- Closes the inside of a linear axis at each end, holds a bumper and anchors a sealing strip.
- Datum: the ball screw's axis at the base's end face; heights from the axis.
- Channel: walls 28 mm apart up to +14.5, narrowing to 21 mm at +18; top at +23. Rails reach up to −11.5.
- A 12 mm screw turns through the middle.
- Wall screws: M3 from both sides, 6 mm in, at +3.
- Strip on top: pulled with 10 N, held by two M3 screws 16 mm apart, 6 mm in.
- Bumper: 18 mm bead 1.4 long, then a 17.2 mm neck 1.6 long; it bottoms 9 mm in.
- Blow: 3.75 J over at most 7.5 mm, 500 N on average. A plate across the base's end backs the block.
- 1,200 a year.

The block must fit a milled channel closely and take threads from three sides, so it is milled from 6061-T6 bar, cross-drilled and anodised. Its sides are 27.9 mm apart, 0.05 mm clear of each wall. Higher up it narrows to a 20.4 mm tongue, which stays clear of the channel's sloping shoulders and brings the strip's seat level with the base's top. It ends 11 mm below the axis, 0.5 mm above the rails.

A length of 12 mm holds the bumper's 3 mm seat and leaves 9 mm behind it. The blow passes through that into the end plate, so the side screws only locate the block and hold it against the strip's 10 N.

The bore is 13 mm, 0.5 mm clear around the screw. The seat has a 17.3 mm lip with an 18.2 mm groove behind it, where the bumper's bead snaps in without a screw or glue.

The model, in CadQuery:

```python
"""X end block. x runs inward from the base's end face; z = 0 is the base's underside, 23 mm below the ball screw's axis."""

import math
import cadquery as cq

CLAMP_SCREW_AT = 6
BLOCK_LONG, BLOCK_BORE, BLOCK_UNDER = 12, 13, 11    # an end block ends so far under the screw's axis, above the rails and ball returns
BUMPER_SEAT = 3
BARB_D, BARB_GROOVE = 17.3, (18.2, 1.5)         # the seat's lip, and the groove behind it

high = 46
room = 14           # half the width inside
axis = 23           # height of the ball screw
block_screw_z = 26
opening = room - 3.5
clamp_screw_y = room - 6

THREAD, PITCH, CORE = 3, 0.5, 2.5
CLAMP_THREAD_DEEP = 8
BOTH = (1, -1)

# Its sides fit between the base's milled walls; it stays clear of all that is left as extruded.
side, tongue = room - 0.05, opening - 0.3
bottom, shoulder = axis - BLOCK_UNDER, high - 9.5
neck = shoulder + side - tongue
foot_r, neck_r = 0.5, 3.2
trim = neck_r * math.tan(math.radians(22.5))    # from the neck's corner to the ends of its fillet
slant = trim * math.cos(math.radians(45))

block = (
    cq.Workplane("YZ")
    .moveTo(0, bottom)
    .lineTo(side - foot_r, bottom)
    .tangentArcPoint((side, bottom + foot_r), relative=False)
    .lineTo(side, shoulder)
    .lineTo(tongue + slant, neck - slant)
    .tangentArcPoint((tongue, neck + trim), relative=False)
    .lineTo(tongue, high)
    .lineTo(0, high)
    .close()
    .extrude(BLOCK_LONG)
    .mirror("XZ", union=True)
)

# screw way, with the bumper's seat and its groove
screw_way = cq.Workplane("YZ", origin=(0, 0, axis)).circle(BLOCK_BORE / 2).extrude(BLOCK_LONG)
bumper_seat = (
    cq.Workplane("YZ", origin=(BLOCK_LONG - BUMPER_SEAT, 0, axis))
    .circle(BARB_D / 2)
    .extrude(BUMPER_SEAT)
)
groove = (
    cq.Workplane("YZ", origin=(BLOCK_LONG - BUMPER_SEAT, 0, axis))
    .circle(BARB_GROOVE[0] / 2)
    .extrude(BARB_GROOVE[1])
)
block = block.cut(screw_way).cut(bumper_seat).cut(groove)

# clamp threads; the drill's full diameter goes past the tap
clamp_points = [(CLAMP_SCREW_AT, s * clamp_screw_y) for s in BOTH]
for d, deep in [(THREAD, CLAMP_THREAD_DEEP), (CORE, CLAMP_THREAD_DEEP + 3 * PITCH)]:
    block = block.cut(
        cq.Workplane("XY", origin=(0, 0, high))
        .pushPoints(clamp_points)
        .circle(d / 2)
        .extrude(-deep)
    )

# side threads, into the screw way
for s in BOTH:
    block = block.cut(
        cq.Workplane("XZ", origin=(CLAMP_SCREW_AT, s * side, block_screw_z))
        .circle(THREAD / 2)
        .extrude(s * (side - 4))
    )

result = block
```
